First moving stage of a telescopic fork for 50 kg totes: design the plate that ties it together.

Datum is the plate's centre, x along the reach. Two bars, 760 long and 35 wide, stand on it at y ±52.5, tapped M5 at x ±50, ±160, ±270 and ±370. A gear rack under the centre line, tapped M4 at x ±66, ±198 and ±330, pushes with up to 940 N. Rope sheaves, 51 across and 5.4 wide, dip through at (330, 52.5). Rope lugs on top are tapped M4 at (365, 8) and (365, 18). M5 stop screws with 5 mm heads sit on top at (250, 13) and below at (-275.5, 20). Sheaves, lugs and stops repeat turned half round.

Fixed cheeks stand at y ±72. Between the fixed saddles below and the next stage above there are 18 mm for plate and stop heads. Twelve a year.

Height decides the thickness. Stop heads take 5 mm on each face, so 8 of the 18 mm remain for plate and running play. I use 5 mm S355. It gives the stop screws 5 mm of thread and takes the M5 sunk heads, which are 3.1 mm deep.

The outline is 760 x 140 mm: as long as the bars, flush with their outer sides, and 2 mm clear of each cheek. It is laser-cut flat.

Screws for the bars and rope lugs are sunk from below, and those for the rack from above, so no other head stands into the gaps. Six M4 screws share the rack's 940 N, about 160 N each.

Two slots, 7 x 58 mm, let the sheaves dip through with 0.8 mm on each side. Every feature off the centre line is repeated half a turn round, because the fork reaches both ways, so either end of the plate can go first.

The model, in FreeCAD:

```python
"""Outer floor."""

import math
import FreeCAD as App
import Part
from FreeCAD import Vector

CLEAR = {3: 3.4, 4: 4.5, 5: 5.5, 6: 6.6, 8: 9, 10: 11, 12: 13.5, 14: 16, 16: 17.5, 20: 22}  # ISO 273 clearance holes
SOCKET = {3: (5.5, 2.5), 4: (7, 3), 5: (8.5, 4), 6: (10, 5), 8: (13, 6), 10: (16, 8)}  # ISO 4762 head and key
SUNK = 2.24  # ISO 10642 head, in diameters
STAGE_STROKE = 484  # three stages reach 1452 to each side
FORK_L = 760
FLOOR_T = 5
STAGE_GAP = 2
MODULE = 2
TOOTH_PITCH = MODULE * math.pi
GEAR_RACK_SCREWS = [21 * (k - 2.5) * TOOTH_PITCH for k in range(6)]
OUTER_BAR, MIDDLE_BAR, TOP_BAR = (35, 35), (16, 25), (30, 30)
MIDDLE_Y = TOP_BAR[0] / 2 + STAGE_GAP + MIDDLE_BAR[0] / 2
OUTER_Y = MIDDLE_Y + MIDDLE_BAR[0] / 2 + STAGE_GAP + OUTER_BAR[0] / 2
OUTER_SCREW_X = (50, 160, 270, 370)
LARGE_SHEAVE = (330, 31.5, 48)
LUG_SCREWS = (7, 17)
LUG_X = 365
SADDLE_X = 205
STOP_HEAD = SOCKET[5][0]
SADDLE_STOP, OUTER_STOP = (12, 20), (250, 13)
OUTER_PIN = (SADDLE_X + SADDLE_STOP[0] - STOP_HEAD - STAGE_STROKE, SADDLE_STOP[1])
Z = Vector(0, 0, 1)
SIDES = (-1, 1)


def grid(us, vs):
    return [(u, v) for u in us for v in vs]


def both(*values):
    return [side * value for value in values for side in SIDES]


def holes(d, depth, way, mouths):
    """Holes to subtract: each runs from its mouth the given way."""
    return [Part.makeCylinder(d / 2, depth, Vector(*mouth), way) for mouth in mouths]


def countersinks(d, way, mouths):
    """Seats for ISO 10642 screws of size d, to subtract."""
    return [Part.makeCone(SUNK * d / 2, d / 2, (SUNK - 1) * d / 2, Vector(*mouth), way) for mouth in mouths]


def twice(points):
    """Points, and the same turned half round."""
    return points + [(-x, -y) for x, y in points]


def sheave_slot(sheave, x, y, width):
    r = width / 2
    h = (sheave[2] + 10) / 2 - r
    a, b = Vector(x - h, y - r, 0), Vector(x + h, y - r, 0)
    c, d = Vector(x + h, y + r, 0), Vector(x - h, y + r, 0)
    wire = Part.Wire([
        Part.makeLine(a, b),
        Part.Arc(b, Vector(x + h + r, y, 0), c).toShape(),
        Part.makeLine(c, d),
        Part.Arc(d, Vector(x - h - r, y, 0), a).toShape(),
    ])
    return Part.Face(wire).extrude(Vector(0, 0, OUTER_BAR[1]))


def stage_plate(size, large, small, stops, slots=()):
    """A stage's floor: M5 and M4 screws sunk into its face at z = 0, tapped holes for the stops, slots for the sheaves."""
    length, width = size
    part = Part.makeBox(length, width, FLOOR_T, Vector(-length / 2, -width / 2, 0))
    part = part.cut(holes(5, FLOOR_T, Z, stops))
    for d, centres in ((5, large), (4, small)):
        part = part.cut(holes(CLEAR[d], FLOOR_T, Z, centres))
        part = part.cut(countersinks(d, Z, centres))
    for slot in slots:
        part = part.cut(slot)
    return part


slots = [sheave_slot(LARGE_SHEAVE, x, y, 7) for x, y in twice([(LARGE_SHEAVE[0], OUTER_Y)])]
rack = [(x, 0, FLOOR_T) for x in GEAR_RACK_SCREWS]
part = stage_plate(
    (FORK_L, 2 * OUTER_Y + OUTER_BAR[0]),
    grid(both(*OUTER_SCREW_X), both(OUTER_Y)),
    twice([(LUG_X, MIDDLE_Y - y) for y in LUG_SCREWS]),
    twice([OUTER_STOP, OUTER_PIN]),
    slots,
)
part = part.cut(holes(CLEAR[4], FLOOR_T, -Z, rack))
part = part.cut(countersinks(4, -Z, rack))

result = part
Part.show(result)
```
